At the foot of a car's steering column, a universal joint needs a yoke that grips the column shaft and drives one pair of the cross's bearings. From the joint centre, x runs along the shaft and y along the bearing axis.

- Shaft: 18 mm round, three flats 7.65 mm from the axis, one facing −z; it ends at x 55.5 and slides in endwise.
- The car's M8 bolt lies along y at x 65.5, z 11.5, through a notch in the shaft. It has a 17 mm flange, pulls 15.6 kN and comes without a nut.
- Two needle cups on y: 16.04 mm diameter, needles 13.2 to 18 mm out, rounded rim at 19.5, dome at 20.2. They must stay put.
- The cross, 38.4 mm between opposite crowns, enters the finished yoke.
- The opposite yoke's ears are 23 mm wide and sweep a 23 mm radius about y.
- Load: 1.96 kN sideways per cup without yielding.
- Quantity: 50,000 a year.

With no nut supplied, the thread has to be in the yoke, and one 6 mm wall is short for M8. The plate is therefore folded inward on itself at the sleeve, and is S315MC, a grade that folds flat. One lug gets 11.5 mm of thread. The other has a 9 mm clearance hole and an 18 mm spot face, so that the flange bears flat on both sides of the bolt's axis.

The 3 mm gap between the lugs lets the sleeve close on the shaft. The socket is broached after forming, 18.1 mm in diameter with flats 7.7 mm from the axis, and its mouth is countersunk.

From the sleeve, a trough widens steadily to ears 41 mm over their outsides, so the pressing comes off its mandrel. The opening between the arms is 28 mm wide and runs to x 29.5, clear of the other ears; its 8 mm corners ease the arms' roots.

Reamed 16 mm bores hold the cups 0.04 mm tight, with four stakes over each. Bevelled ear tips let the cross tilt in.

The part in FreeCAD (millimetres):

```python
"""Long yoke."""

import math

import FreeCAD as App
import Part
from FreeCAD import Vector

PLATE, EDGE_R = 6, 0.5
EAR_OUT, BORE_D, BORE_LEAD = 20.5, 16, 0.3
BEVEL_X, BEVEL_ANGLE = 4, 20  # the tip of each ear is coined thinner on its inside, so that the cross swings in
STAKE_ARC, STAKE_REACH, STAKE_DEPTH = 12, 1, 0.8
BOLT_D = 8
BOLT_CLEAR = 9
BOLT_SPAN = 110
RUN_OUT, FORM_TOP = 4, 30  # the pressed forms reach past the trimmed edges
EAR_R = 11.5
CLAMP_BOLT_X = 44.5
ARM_R, CROTCH_X, WINDOW_HALF, WINDOW_R = 11, 29.5, 14, 8
SLEEVE_R, SLEEVE_X, SLEEVE_END = 13.5, 54, 74
SLEEVE_IN = SLEEVE_R - PLATE
LUG_X, LUG_Z = 56, 12.5  # each lug is the plate folded inward on itself
SEAM, SEAM_Z = 0.5, 5.5  # below SEAM_Z the fold is shut, and the lip bears on the wall
LUG_GAP = 2 * (SLEEVE_IN - PLATE)
SOCKET_D, SOCKET_FLAT, MOUTH_D = 18.1, 7.7, 19.5
SLEEVE_BOLT_X, SLEEVE_BOLT_Z = BOLT_SPAN - CLAMP_BOLT_X, 11.5
SPOT_D, SPOT_DEPTH = 18, 1  # a flat seat on the far lug for the flanged head of the car's M8 bolt
NECK_ROW = 4
TROUGH = [  # x, outer radius of the bottom, height of its centre, outward flare of the walls, the slanting plate's thickness across
    (14, EAR_OUT, -12, 0, PLATE), (22, 19.4, -2.3, 2.5, 6.3), (30, 17.8, 0.5, 7, 6.4), (38, 16.2, 0.2, 8.5, 6.1), (46, 15.2, 0, 6, PLATE),
    (50, 14.5, 0, 3.5, 6.1), (SLEEVE_X, SLEEVE_R, 0, 0, PLATE)]
LONG_OUTLINE = [  # x, z, corner radius
    (40, ARM_R, 30), (LUG_X, LUG_Z - 0.5, 2), (LUG_X, 22, 1), (SLEEVE_END, 22, 1),
    (SLEEVE_END, -20, 1), (CROTCH_X, -20, 1), (CROTCH_X, -10, 7)]
CUP_MOUTH = 11.7
CUP_HEIGHT = 7.8
CUP_PRESS = 0.04
CUP_CORNER = 1.3
CUP_D = BORE_D + CUP_PRESS

ORIGIN, X_AXIS, Y_AXIS, Z_AXIS = Vector(0, 0, 0), Vector(1, 0, 0), Vector(0, 1, 0), Vector(0, 0, 1)


def trough(rows, crease):
    """A solid U through rows of (x, radius, centre, flare), creased at one of them, and run out straight past the ears."""
    sections = []
    for x, radius, centre, flare in rows:
        y, z = radius * math.cos(math.radians(flare)), centre - radius * math.sin(math.radians(flare))
        mouth = y + (FORM_TOP - z) * math.tan(math.radians(flare))
        right, left = Vector(x, y, z), Vector(x, -y, z)
        top_right, top_left = Vector(x, mouth, FORM_TOP), Vector(x, -mouth, FORM_TOP)
        sections.append(Part.Wire([
            Part.LineSegment(right, top_right).toShape(),
            Part.LineSegment(top_right, top_left).toShape(),
            Part.LineSegment(top_left, left).toShape(),
            Part.Arc(left, Vector(x, 0, centre - radius), right).toShape(),
        ]))
    ears = Part.Face(sections[0]).extrude(Vector(-(rows[0][0] + ARM_R + RUN_OUT), 0, 0))
    arms = Part.makeLoft(sections[:crease + 1], True, False, False, 8)
    neck = Part.makeLoft(sections[crease:], True, False, False, 8)
    return arms.fuse(neck).fuse(ears)


def outline(corners, ear_r):
    """A yoke seen from the side, from the top of its round-ended ear through the corners to the underside."""
    path = [Vector(0, 0, ear_r), *[Vector(x, 0, z) for x, z, _ in corners], Vector(0, 0, -ear_r)]
    edges, last = [], path[0]
    for i, (_, _, radius) in enumerate(corners):
        before, corner, after = path[i:i + 3]
        towards, onwards = (corner - before).normalize(), (after - corner).normalize()
        half_turn = towards.getAngle(onwards) / 2
        run = radius * math.tan(half_turn)
        start, end = corner - towards * run, corner + onwards * run
        middle = corner + (onwards - towards).normalize() * (radius / math.cos(half_turn) - radius)
        edges.append(Part.LineSegment(last, start).toShape())
        edges.append(Part.Arc(start, middle, end).toShape())
        last = end
    edges.append(Part.LineSegment(last, path[-1]).toShape())
    edges.append(Part.Arc(path[-1], Vector(-ear_r, 0, 0), path[0]).toShape())
    return Part.Wire(edges)


def tip_bevels():
    """The wedge that is pressed in between the tips of a yoke's ears."""
    inside, length = EAR_OUT - PLATE, ARM_R + RUN_OUT - BEVEL_X
    spread = inside + length * math.tan(math.radians(BEVEL_ANGLE))
    corners = [(-BEVEL_X, -inside), (-BEVEL_X, inside), (-BEVEL_X - length, spread), (-BEVEL_X - length, -spread)]
    wedge = Part.makePolygon([Vector(x, y, FORM_TOP) for x, y in corners + corners[:1]])
    return Part.Face(wedge).extrude(Vector(0, 0, -FORM_TOP - EAR_R - 0.2))


def bored(pressing):
    """The ears with their tips bevelled, and both cup bores in line, each with a lead-in."""
    yoke = pressing.cut(tip_bevels())
    lead_r = BORE_D / 2 + BORE_LEAD
    cylinder = Part.makeCylinder(BORE_D / 2, EAR_OUT)
    lead = Part.makeCone(0, lead_r, lead_r, Vector(0, 0, EAR_OUT - lead_r))
    for ear in (90, -90):
        for tool in (cylinder, lead):
            # turned by 45 degrees, the seams of the round faces run out at a stake
            yoke = yoke.cut(tool.rotated(ORIGIN, Z_AXIS, 45).rotated(ORIGIN, X_AXIS, ear))
    return yoke


def socket():
    """The room for the column shaft: a circle with three flats."""
    half_side = SOCKET_FLAT * math.sqrt(3)
    corners = [(0, 2 * SOCKET_FLAT), (-half_side, -SOCKET_FLAT), (half_side, -SOCKET_FLAT), (0, 2 * SOCKET_FLAT)]
    flats = Part.Face(Part.makePolygon([Vector(CROTCH_X, y, z) for y, z in corners])).extrude(Vector(SLEEVE_END, 0, 0))
    return Part.makeCylinder(SOCKET_D / 2, SLEEVE_END, Vector(CROTCH_X, 0, 0), X_AXIS).common(flats)


def sleeve():
    """The sleeve before its socket is cut: a round back, and both walls folded inward, with the clamping gap between their lips."""
    def at(y, z):
        return Vector(SLEEVE_X, y, z)

    length = Vector(SLEEVE_END + RUN_OUT - SLEEVE_X, 0, 0)
    lip = LUG_GAP / 2
    section = [
        Part.Arc(at(-SLEEVE_R, 0), at(0, -SLEEVE_R), at(SLEEVE_R, 0)),
        Part.LineSegment(at(SLEEVE_R, 0), at(SLEEVE_R, LUG_Z)),
        Part.Arc(at(SLEEVE_R, LUG_Z), at(SLEEVE_IN, LUG_Z + PLATE), at(lip, LUG_Z)),
        Part.LineSegment(at(lip, LUG_Z), at(lip, 0)),
        Part.LineSegment(at(lip, 0), at(SLEEVE_IN, 0)),
        Part.Arc(at(SLEEVE_IN, 0), at(0, -SLEEVE_IN), at(-SLEEVE_IN, 0)),
        Part.LineSegment(at(-SLEEVE_IN, 0), at(-lip, 0)),
        Part.LineSegment(at(-lip, 0), at(-lip, LUG_Z)),
        Part.Arc(at(-lip, LUG_Z), at(-SLEEVE_IN, LUG_Z + PLATE), at(-SLEEVE_R, LUG_Z)),
        Part.LineSegment(at(-SLEEVE_R, LUG_Z), at(-SLEEVE_R, 0)),
    ]
    folded = Part.Face(Part.Wire([curve.toShape() for curve in section])).extrude(length)
    for side in (1, -1):
        wall, middle, face = side * SLEEVE_IN, side * (SLEEVE_IN - SEAM / 2), side * (SLEEVE_IN - SEAM)
        seam = [
            Part.LineSegment(at(wall, SEAM_Z), at(wall, LUG_Z)),
            Part.Arc(at(wall, LUG_Z), at(middle, LUG_Z + SEAM / 2), at(face, LUG_Z)),
            Part.LineSegment(at(face, LUG_Z), at(face, SEAM_Z)),
            Part.Arc(at(face, SEAM_Z), at(middle, SEAM_Z - SEAM / 2), at(wall, SEAM_Z)),
        ]
        folded = folded.cut(Part.Face(Part.Wire([curve.toShape() for curve in seam])).extrude(length))
    return folded


def before_lips():
    """The lips begin at LUG_X; up to there the sleeve is a plain U."""
    return Part.makeBox(LUG_X - SLEEVE_X, 2 * SLEEVE_IN, FORM_TOP, Vector(SLEEVE_X, -SLEEVE_IN, 0))


def long_form(inside=False):
    """The skin of the long yoke's trough, or its inside."""
    return trough([(x, radius - wall * inside, centre, flare) for x, radius, centre, flare, wall in TROUGH], crease=NECK_ROW)


def window():
    """The opening between the long yoke's arms, in which the opposite yoke swings."""
    box = Part.makeBox(2 * CROTCH_X, 2 * WINDOW_HALF, 2 * FORM_TOP, Vector(-CROTCH_X, -WINDOW_HALF, -FORM_TOP))
    upright = [edge for edge in box.Edges if abs(edge.tangentAt(edge.FirstParameter).z) > 0.999]
    return box.makeFillet(WINDOW_R, upright)


def long_pressing():
    """The long yoke before it is staked."""
    half_width = EAR_OUT + 1
    trim = Part.Face(outline(LONG_OUTLINE, ARM_R)).extrude(Vector(0, 2 * half_width, 0))
    trim.translate(Vector(0, -half_width, 0))
    trimmed = trim.Shells[0]

    def on_rim(edge):
        """Whether a trimmed edge is rounded: all of the arms' edges, and the outer ones of the sleeve."""
        if isinstance(edge.Curve, Part.Line) and abs(edge.tangentAt(edge.FirstParameter).y) > 0.999:
            return False  # a line across the plate, between two stretches of the outline
        middle = edge.valueAt(edge.getParameterByLength(edge.Length / 2))
        arms = middle.x < SLEEVE_X - 0.01
        ends = middle.x > SLEEVE_X + 0.01 and (abs(middle.y) > SLEEVE_IN + 1 or abs(middle.z) > LUG_Z + 0.5)
        return (arms or ends) and Part.Vertex(middle).distToShape(trimmed)[0] < 0.005

    yoke = long_form().cut(long_form(inside=True)).fuse(sleeve()).common(trim)
    yoke = yoke.makeFillet(EDGE_R, [edge for edge in yoke.Edges if on_rim(edge)])
    yoke = yoke.cut(window()).cut(before_lips()).cut(socket())
    mouth_r = MOUTH_D / 2
    yoke = yoke.cut(Part.makeCone(0, mouth_r, mouth_r, Vector(SLEEVE_END - mouth_r, 0, 0), X_AXIS))

    # M8 through the near lug; the far one clears the bolt
    bolt = Part.makeCylinder(BOLT_D / 2, 2 * EAR_OUT, Vector(SLEEVE_BOLT_X, -EAR_OUT, SLEEVE_BOLT_Z), Y_AXIS)
    clearance = Part.makeCylinder(BOLT_CLEAR / 2, EAR_OUT, Vector(SLEEVE_BOLT_X, 0, SLEEVE_BOLT_Z), Y_AXIS)
    spot = Part.makeCylinder(
        SPOT_D / 2, 2 * SPOT_DEPTH, Vector(SLEEVE_BOLT_X, SLEEVE_R - SPOT_DEPTH, SLEEVE_BOLT_Z), Y_AXIS)
    return bored(yoke.cut(bolt).cut(clearance).cut(spot))


pressing = long_pressing()

bore, floor = BORE_D / 2, EAR_OUT - STAKE_DEPTH
dent_section = Part.makePolygon([
    Vector(bore - 0.5, 0, floor), Vector(bore + 0.5, 0, floor), Vector(bore + 1.5, 0, EAR_OUT + 0.5),
    Vector(bore - 0.5, 0, EAR_OUT + 0.5), Vector(bore - 0.5, 0, floor)])
dent = Part.Face(dent_section).revolve(ORIGIN, Z_AXIS, STAKE_ARC)

lug_block = Part.makePolygon([
    Vector(bore - STAKE_REACH, 0, floor - CUP_CORNER), Vector(bore + 0.3, 0, floor - CUP_CORNER),
    Vector(bore + 0.3, 0, floor), Vector(bore - STAKE_REACH, 0, floor),
    Vector(bore - STAKE_REACH, 0, floor - CUP_CORNER)])
cup_corner = Part.Circle(Vector(CUP_D / 2 - CUP_CORNER, 0, CUP_MOUTH + CUP_HEIGHT - CUP_CORNER), Y_AXIS, CUP_CORNER)
lug_section = Part.Face(lug_block).cut(Part.Face(Part.Wire(cup_corner.toShape())))
lug = lug_section.Faces[0].revolve(ORIGIN, Z_AXIS, STAKE_ARC)


def placed(tool, ear, angle):
    """A staking tool turned about the bore, and then out to one of the ears."""
    return tool.rotated(ORIGIN, Z_AXIS, angle - STAKE_ARC / 2).rotated(ORIGIN, X_AXIS, ear)


places = [(ear, angle) for ear in (90, -90) for angle in range(45, 360, 90)]
yoke = pressing
for ear, angle in places:
    yoke = yoke.cut(placed(dent, ear, angle))
for ear, angle in places:
    yoke = yoke.fuse(placed(lug, ear, angle))

result = yoke.removeSplitter()
Part.show(result)
```
